Closes the tail of a tethered robot's hull and carries its operating controls. Positions are from the hull's centre line (right positive) and the height above the ground, in mm.

- Hull: side walls end flush, outer faces at ±170. A cap above ends at 420; the walls start at 145.
- M5 fixing points: -100, 0 and 100, at heights 162 and 349.
- Tether socket: -130/300, 20 mm body, four M3 screws on a 25 mm square.
- M12 barrels: key switch -145/186, reset button 131/233, fuse holders -77/245, -77/220 and -77/186.
- Isolator: 112/190, 22 mm neck, M5 screws 44 apart on a level line.
- Hands push and pull on it with up to 100 N. It comes off for battery changes.
- Dust and splashes; 25 a year.

This is a flat panel full of holes, so it is laser-cut from 5052 sheet, and moving a socket later costs nothing. It measures 340 x 274 mm: flush with the walls' outer faces, and 1 mm short of the cap so that it can tip out.

I choose 4 mm because the tether socket's M3 screws can then thread straight into the plate with eight turns, and the socket needs no nuts behind it. The six fixing holes are 6 mm for M5, which absorbs the welded hull's errors.

The barrels get 12.3 mm holes, the socket 21 and the isolator's neck 23. The corners are rounded to 2 mm. Hands work here, so the edges are broken on both faces before powder coating, and the tapped holes are masked.

The model, in build123d:

```python
"""Rear plate."""

from collections import namedtuple
from build123d import *

Z = Vector(0, 0, 1)
SIDES = (1, -1)
CUT = Mode.SUBTRACT
HULL_X = 170
PLATE = 4
REAR_PLATE_Z = (145, 419)
TAIL_SCREW_Z, TAIL_SCREW_X = (162, 349), (-100, 0, 100)
TETHER_AT, KEY_AT, RESET_AT, FUSES_AT = (-130, 300), (-145, 186), (131, 233), [(-77, 245), (-77, 220), (-77, 186)]
ISOLATOR_AT, ISOLATOR_NECK, ISOLATOR_SCREWS = (112, 190), 22, 44
PANEL_HOLE = 12.3
COARSE = {3: 0.5, 4: 0.7, 5: 0.8, 6: 1, 8: 1.25, 10: 1.5, 12: 1.75, 16: 2}
Bore = namedtuple("Bore", "at along d depth how blind sink fine", defaults=("drill", False, 0, 0))


def on(point, axis=Z, across=None):
    """The place at a point whose z is the axis."""
    return Plane(origin=point, x_dir=across, z_dir=axis).location


def grid(a, b, centre=(0, 0)):
    return [(centre[0] + i * a / 2, centre[1] + j * b / 2) for i in SIDES for j in SIDES]


def block(x, y, z, mode=Mode.ADD, r=0, about=Axis.Z):
    """A box between limits, with the edges along one axis rounded."""
    box = Solid.make_box(abs(x[1] - x[0]), abs(y[1] - y[0]), abs(z[1] - z[0]), Plane((min(x), min(y), min(z))))
    add(box.fillet(r, box.edges().filter_by(about)) if r else box, mode=mode)


def rod(start, along, d, length, mode=Mode.ADD):
    with Locations(on(start, along)):
        Cylinder(d / 2, length, align=(Align.CENTER, Align.CENTER, Align.MIN), mode=mode)


def pierce(points, d, plane=Plane.XY, span=(-30, 30)):
    """Plain holes through sheet."""
    with BuildSketch(plane.offset(span[0])) as holes:
        with Locations(*points):
            Circle(d / 2)
    extrude(holes.sketch, span[1] - span[0], mode=CUT)


def pitch_of(bore):
    return bore.fine or COARSE[bore.d]


def drilled(bore):
    """Diameter and depth of the drill that goes before a tap or reamer."""
    if bore.how == "tap":
        return round(bore.d - pitch_of(bore) + 0.01, 1), bore.depth + 2 * pitch_of(bore) * bore.blind
    return round(bore.d - (bore.how == "ream") * (0.2 if bore.d <= 13 else 0.5), 1), bore.depth


def drill(bores):
    for bore in bores:
        rod(bore.at, bore.along, bore.d, bore.depth, CUT)
        mouth = Plane(bore.at, z_dir=bore.along)
        if bore.blind:
            d, depth = drilled(bore)
            rod(bore.at, bore.along, d, depth, CUT)
            add(Solid.make_cone(d / 2, 0, 0.3 * d, mouth.offset(depth)), mode=CUT)
        if bore.sink:
            add(Solid.make_cone(bore.sink / 2, 0, bore.sink / 2, mouth), mode=CUT)


SOCKET_SCREWS, SOCKET_HOLE = 25, 21  # M23 round connector with a square flange
ISOLATOR_FIXINGS = [(ISOLATOR_AT[0] + s * ISOLATOR_SCREWS / 2, ISOLATOR_AT[1]) for s in SIDES]
REAR_PLATE_HOLES = [Bore((*at, PLATE), -Z, 3, PLATE, "tap") for at in grid(SOCKET_SCREWS, SOCKET_SCREWS, TETHER_AT)]

with BuildPart() as p:
    block((-HULL_X, HULL_X), REAR_PLATE_Z, (0, PLATE), r=2)
    pierce([(x, z) for x in TAIL_SCREW_X for z in TAIL_SCREW_Z], 6)
    pierce([TETHER_AT], SOCKET_HOLE)
    pierce([KEY_AT, RESET_AT, *FUSES_AT], PANEL_HOLE)
    pierce([ISOLATOR_AT], ISOLATOR_NECK + 1)
    pierce(ISOLATOR_FIXINGS, 5.5)
    drill(REAR_PLATE_HOLES)

result = p.part
```
